Between a motor's hub and a floating cam we need a piece that passes torque but lets the cam sit up to 0.3 mm off centre, in any direction.

The cam's rear face is the datum. It has a slot across it, 8 mm wide, 4 deep and 48 long, with 2.2 mm corners. The hub's 42 mm flange lies 3.4 mm behind the datum. It is 4.8 mm thick, and has two opposite notches, 8 mm wide, open outward from radius 13.2, also with 2.2 mm corners. They stand at right angles to the slot. The hub's 26 mm barrel passes through the middle.

The piece must also keep a ball cage from backing out. The cage is a ring from 64.6 to 73.8 mm, whose back lies 0.2 mm in front of the datum; the race round it has a 75.4 mm bore.

Peak torque is 6 Nm. Play shows up as backlash, so keep it small. It runs in grease; 5,000 a year.

Two pairs of lugs at right angles, one on each face, make an Oldham coupling: the slider moves along the notches, and the cam along the lugs in its slot. The 26.6 mm bore allows the 0.3 mm.

The lugs are 7.96 mm wide, for 0.04 mm of slack, and 3.5 mm high. They run from radius 16.2 to 21, which keeps them off the rounded corners of notch and slot even when offset. At 6 Nm each carries 6 / (2 x 0.0186) = 160 N, only about 11 MPa on its flank.

The body is 3.2 mm thick, so 0.1 mm of play is left at each face. A thin flange, 68 mm across and 1.8 thick, reaches 1.7 mm under the cage and stays well clear of the race.

With lugs on both faces, cutting from solid would waste most of the bar. Pressed and sintered steel gives the shape at once, and only the lug flanks are ground.

The model, in CadQuery:

```python
"""Slider. z = 0 on the face toward the hub's flange. Rear lugs along x, front lugs along y; the thin flange keeps the cage in."""

import cadquery as cq

SLIP = 0.04  # clearance on width, off the lug
hub_d = 26
float_d = hub_d + 0.6  # bores of cam and slider: the cam finds its own centre
flange_d = 42
slot_width = 8
lug_width, lug_bore, lug_height, lug_lead = slot_width - SLIP, 32.4, 3.5, 0.4
slider_d, slider_width, slider_flange = 68, 3.2, 1.8


def lug_pair(stock=0, height=lug_height):
    """Two lugs along x that stand on z = 0, with a lead-in along each flank."""
    section = (
        cq.Workplane("XY")
        .box(2 * flange_d, lug_width + 2 * stock, height, centered=(True, True, False))
        .edges("|X and >Z")
        .chamfer(lug_lead + stock)
    )
    return cq.Workplane("XY").circle(flange_d / 2).circle(lug_bore / 2).extrude(height).intersect(section)


lugs = lug_pair()
rear_lugs = lugs.rotate((0, 0, 0), (1, 0, 0), 180)
front_lugs = lugs.rotate((0, 0, 0), (0, 0, 1), 90).translate((0, 0, slider_width))

flange = cq.Workplane("XY", origin=(0, 0, slider_width)).circle(slider_d / 2).extrude(-slider_flange)
slider = (
    cq.Workplane("XY")
    .circle(flange_d / 2)
    .extrude(slider_width)
    .union(flange)
    .faces(">Z")
    .workplane(origin=(0, 0, 0))
    .hole(float_d)
    .union(rear_lugs)
    .union(front_lugs)
)

result = slider
```
